- Upper half of a turning drum under a microscope's stage: LED on this side, a mirror on the half that closes it.
- Datum: the turning axis, at the drum's centre.
- Fork: thrust faces 15.1 either side of centre, bearings 5.3 across and 1.4 long; its crossbar is 20.2 behind the axis.
- Spring contacts press up with about 2 N each, 17.8 from centre. With the LED up they must touch metal, and with it down, plastic.
- LED: 5 mm, flange 5.8 across and 1 thick, its base 0.2 above the axis.
- Two brass strips, 0.4 thick, lower face 2.3 below the axis. Each has a 2.2 hole 8 from centre in a pad 4 wide, and a tongue 2 wide out to 18.7.
- The other half closes the drum 3.8 below the axis.
- Load: a 20 N push.
- 100,000 a year.

Trunnions, LED seat and strip carriers must line up, so one ABS moulding holds them all, parted through the trunnions. The shell is 29.5 mm across, which fits between the thrust faces, and has 1.5 mm walls.

The trunnions are 5 mm across and 18.7 mm out from centre. Bosses 7 mm across, ending at 15 mm, take the side thrust with 0.1 mm to spare on each side. Under each trunnion a flat lets the strip in, so that the strip's face lies 2.3 mm from the axis. The round plastic on the other side stands at 2.5 mm, so turning the drum over breaks the circuit without a separate switch.

A boss inside the top stops the LED's flange, and a 5.2 mm hole centres its body. Two 2 mm pegs, 8 mm out, locate the strips until the other half closes over them.

CAD program (CadQuery, mm):

```python
"""Lamp drum."""

from math import copysign, radians, tan
import cadquery as cq

WALL, THIN, RIB, ROUND = 2, 1.5, 1.2, 0.6
DRAFT, FINE_DRAFT = 1, 0.6
PLAY = 0.2
SEAT = 0.1
PEG_D = 2
DRUM_D = 29.5
DRUM_ROUND = 2.5
DRUM_TOP = 4.5
DRUM_SEAM = -3.8
TRUNNION_D, TRUNNION_END, THRUST_D, THRUST_X = 5, 18.7, 7, 15
LED_D = 5
LED_Z = 0.2
STRIP_T = 0.4
STRIP_Z = -2.3
STRIP_PAD = 4
STRIP_PEG_X = 8


def lean(length, taper=FINE_DRAFT):
    return abs(length) * tan(radians(taper))


def outline(*corners):
    """A sketch through (x, y) or (x, y, radius) corners."""
    points = [corner[:2] for corner in corners]
    sketch = cq.Sketch().polygon(points + points[:1])
    for x, y, radius in (corner for corner in corners if corner[2:]):
        sketch = sketch.vertices(cq.selectors.NearestToPointSelector((x, y, 0))).fillet(radius).reset()
    return sketch


def turned(*corners):
    """Revolves (r, z) corners about Z."""
    return cq.Workplane("XZ").placeSketch(outline(*corners)).revolve(360, (0, 0, 0), (0, 1, 0))


def pillar(d, z0, z1):
    """A boss that stands on the wall at z0, with a rounded root."""
    sunk, foot = z0 - copysign(PLAY, z1 - z0), d / 2 + ROUND
    return turned((0, sunk), (foot, sunk), (foot, z0), (d / 2, z0, WALL / 4), (d / 2 - lean(z1 - z0), z1), (0, z1))


r, ceiling, strip_top = DRUM_D / 2, DRUM_TOP - THIN, STRIP_Z + STRIP_T

drum = turned(
    (0, DRUM_SEAM), (r - lean(DRUM_SEAM), DRUM_SEAM), (r, 0), (r - lean(DRUM_TOP), DRUM_TOP, DRUM_ROUND), (0, DRUM_TOP)
)
drum = drum.union(cq.Workplane("YZ").circle(TRUNNION_D / 2).extrude(TRUNNION_END, both=True))
drum = drum.union(cq.Workplane("YZ").circle(THRUST_D / 2).extrude(THRUST_X, both=True))
drum = drum.cut(
    turned((0, DRUM_SEAM), (r - THIN, DRUM_SEAM), (r - THIN - SEAT, ceiling, DRUM_ROUND - THIN), (0, ceiling))
)

# flats for the strips
drum = drum.cut(
    cq.Workplane("XY", origin=(0, 0, DRUM_SEAM))
    .rect(2 * DRUM_D, STRIP_PAD)
    .extrude(strip_top - DRUM_SEAM, taper=DRAFT)
)
drum = drum.cut(
    cq.Workplane("XY", origin=(0, 0, strip_top))
    .rect(2 * (TRUNNION_END - THIN), RIB)
    .extrude(1 - strip_top, taper=DRAFT)
)

# seat for the flange of a 5 mm LED
seat_r, seat_z = LED_D / 2 + THIN, LED_Z + 1
drum = drum.union(turned((0, ceiling), (seat_r, ceiling), (seat_r - lean(seat_z - ceiling), seat_z), (0, seat_z)))
drum = drum.cut(
    cq.Workplane("XY", origin=(0, 0, LED_Z)).circle((LED_D + PLAY) / 2).extrude(DRUM_TOP - LED_Z)
)

peg = pillar(PEG_D + 1, ceiling, strip_top).union(
    cq.Workplane("XY", origin=(0, 0, strip_top - 3)).circle(PEG_D / 2).extrude(3)
)
for x in (STRIP_PEG_X, -STRIP_PEG_X):
    drum = drum.union(peg.translate((x, 0, 0)))

result = drum
```
